Close the underside of a cleaning robot ahead of its right wheel, and hold the wheel's arm in its bearings. Datum: robot centre on the floor, z up, front −y, right −x.

The opening has a ledge 2 mm deep. Its corners are (−67.5,−68), (−103,−75), (−122,−75), along radius 143 to (−133,−52.5), (−133,−37.5), (−93,−37.5), (−93,−26), (−77,−26), (−67.5,−36). The belly is flat at z 9 to radius 105 and rises outward by 0.18 per mm. The side brush turns in a dish round (−94,−91.5), which reaches into the opening's front: it rises from the flat at radius 28 to z 15.5 at radius 20, with that corner rounded by 16. Screw bosses end at z 13.2 over (−73.5,−59.5) and (−86,−31).

The arm's journal, 28.0 to 28.6 across, lies along x at y −56, z 34. The chassis holds its upper half at x −91 and −116. Wheel and arm drop behind y −42 outboard of x −96, and behind y −59 outboard of x −118. A dropped parcel pulls the 0.13 kg module, centred at x −108, down at 50 g. 100,000 a year.

The robot stands on the upper halves of the bearings; this piece only has to stop the arm from falling out. The worst pull is 0.13 × 9.81 × 50 = 64 N. About 43 N of it hangs at x −116, 20 mm outboard of where the skin narrows to 32 mm: 860 N mm, or 41 MPa. That could crack ABS, so the packing must hold the wheels up.

The cover is a 2 mm skin that continues the belly's flat, its cone and the brush's dish, with a seam of 0.25 mm, and 0.5 inboard. Two upright saddles stand on it in line with the chassis bearings. Each is 1.6 mm thick at the top and cradles 22 mm of the journal's lower side.

The screws sit in counterbored cups, so that their heads stay inside the belly and catch no rug. The rear outer part is cut away in a step for the wheel and the dropping arm. The mould needs no slides.

CAD program (build123d, mm):

```python
"""Right wheel cover."""

import math
from functools import cache
from build123d import *

WALL = 2.0
DRAFT = 0.6
CLEAR = 3.2
SKIRT_R = 160
FRONT_R = 143
BELLY_Z, FLAT_R, SKIRT_Z = 9, 105, 21
BELLY_SLOPE = (SKIRT_Z - WALL - BELLY_Z) / (SKIRT_R - FLAT_R)
BRUSH_X, BRUSH_Y, DISH_R, DISH_Z = 94, -91.5, 28, 15.5
WHEEL_COVER_SCREWS = [(73.5, -59.5), (86, -31)]
CUP_H = 4.2
STAGES = [(0.5, 12, 44), (0.6, 12, 48), (0.8, 12, 48)]  # module, pinion, wheel
FIRST_X = STAGES[0][0] * sum(STAGES[0][1:]) / 2
SECOND_X = FIRST_X + STAGES[1][0] * sum(STAGES[1][1:]) / 2
ARM = SECOND_X + STAGES[2][0] * sum(STAGES[2][1:]) / 2
WHEEL_D = 68
AXLE_Z = WHEEL_D / 2
SLEEVE_D, ARCHES = 28.6, (90, 115.1)
CUT = Mode.SUBTRACT
SIDES = (1, -1)


def shape(*corners):
    """A sketch through corners (x, y) or (x, y, radius)."""
    points, edges, ends = [Vector(*c[:2]) for c in corners], [], []
    for k, corner in enumerate(corners):
        here = points[k]
        if len(corner) < 3 or not corner[2]:
            ends.append((here, None, here))
            continue
        back, on = (points[k - 1] - here).normalized(), (points[(k + 1) % len(points)] - here).normalized()
        half = math.acos(back.dot(on)) / 2
        run = corner[2] / math.tan(half)
        ends.append((here + back * run, here + (back + on).normalized() * (corner[2] / math.sin(half) - corner[2]), here + on * run))
    for (start, middle, end), following in zip(ends, ends[1:] + ends[:1]):
        if middle is not None:
            edges.append(Edge.make_three_point_arc(start, middle, end))
        if (following[0] - end).length > 1e-6:
            edges.append(Edge.make_line(end, following[0]))
    face = Face(Wire(edges))
    return face if face.normal_at().Z > 0 else -face


def rect(x0, x1, y0, y1, r=0.0):
    return shape((x0, y0, r), (x1, y0, r), (x1, y1, r), (x0, y1, r))


def disc(x, y, d):
    return Face(Wire.make_circle(d / 2, Plane((x, y, 0))))


def common(a, b):
    return (a & b).faces()[0]


def grown(face, by):
    """The sketch offset outward (or inward), with its corners kept."""
    new = Face(face.outer_wire().offset_2d(by, kind=Kind.INTERSECTION))
    return new if new.normal_at().Z > 0 else -new


def prism(face, start, end, draft=DRAFT, axis="Z"):
    """The sketch drawn from start to end, narrowing by draft. Along X it is drawn in (y, z), along Y in (x, z)."""
    way, (plane, sign) = math.copysign(1, end - start), {"Z": (Plane.XY, 1), "X": (Plane.YZ, 1), "Y": (Plane.XZ, -1)}[axis]
    solid = Solid.extrude(face.moved(Location((0, 0, sign * start))), (0, 0, sign * (end - start)))
    if draft:
        walls = [f for f in solid.faces() if abs(f.normal_at().Z) < 0.5]
        solid = solid.draft(walls, Plane((0, 0, sign * start), z_dir=(0, 0, sign * way)), draft)
    return solid if axis == "Z" else solid.transform_shape(plane.reverse_transform)


def post(x, y, d, start, end, draft=DRAFT, axis="Z"):
    return prism(disc(x, y, d), start, end, draft, axis)


def rod(x, y, d, start, end, axis="Z"):
    return prism(disc(x, y, d), start, end, 0, axis)


def block(x0, x1, y0, y1, z0, z1, r=0.0):
    return prism(rect(x0, x1, y0, y1, r), z0, z1, 0)


def section(*corners):
    """A profile (radius, z) to revolve about Z."""
    return Plane.XZ * shape(*corners)


def turned(*corners, at=(0, 0)):
    """A profile (radius, z) revolved about an upright axis, with its seam to the rear right."""
    return Solid.revolve(section(*corners), 360, Axis.Z).rotate(Axis.Z, 103).translate((*at, 0))


def belly_z(x, y):
    return BELLY_Z + max(math.hypot(x, y) - FLAT_R, 0) * BELLY_SLOPE


@cache
def below(lift=0.0):
    """All that lies under the belly, a flat, a shallow cone and the two brush dishes, lifted by so much."""
    cone = turned((0, 0), (175, 0), (175, belly_z(175, 0) + lift), (FLAT_R, BELLY_Z + lift), (0, BELLY_Z + lift))
    dish = [(0, 1), (DISH_R + 2 + lift / 4, 1), (DISH_R + 2 + lift / 4, 7.5 + lift), (20 + lift / 4, DISH_Z + lift, 16 + lift), (0, DISH_Z + lift)]
    return cone.fuse(*[turned(*dish, at=(s * BRUSH_X, BRUSH_Y)) for s in SIDES])


def wheel_cover_outline():
    return shape((67.5, -68, 9), (103, -75, 20), (150, -75), (150, -55), (133, -55), (133, -37.5), (93, -37.5), (93, -26), (77, -26, 4), (67.5, -36, 6))


def cup_top(x, y):
    """Where the counterbored cup of a cover's screw meets its boss."""
    return round(belly_z(x, y) + CUP_H, 1)


def cover_body(outline, screws):
    """A piece of the belly's skin with counterbored cups for its screws."""
    with BuildPart() as cover:
        add(prism(grown(outline, -0.25), 5, 25, 0) & below(WALL))
        add([post(x, y, 8.4, 6, cup_top(x, y)) for x, y in screws])
        add(below(), mode=CUT)
        add([post(x, y, 6, 6, cup_top(x, y) - 1.6) for x, y in screws] + [rod(x, y, CLEAR, 6, 20) for x, y in screws], mode=CUT)
    return cover.part


@cache
def make_left_wheel_cover():
    body = cover_body(common(wheel_cover_outline(), disc(0, 0, 2 * FRONT_R)), WHEEL_COVER_SCREWS)
    with BuildPart() as cover:
        add(body)
        # Saddles that close the arm's bearings
        for x, d in zip(ARCHES, (SLEEVE_D - 0.2, SLEEVE_D + 0.3)):
            add(prism(rect(x + 0.2, x + 1.8, -ARM - 11, -ARM + 11), 25, 8, -DRAFT) - rod(-ARM, AXLE_Z, d, x - 1, x + 3, "X") - below(1))
        add(prism(shape((96, -30), (96, -42, 2), (117.9, -42), (117.9, -59, 1), (133.5, -59), (133.5, -30)), 5, 30, 0), mode=CUT)
        add(block(60, 68, -70, -20, 5, 12), mode=CUT)  # room for the gate's scar in the seam
    return cover.part


left = make_left_wheel_cover()
with BuildPart() as cover:
    add(left.mirror(Plane.YZ))

result = cover.part
```
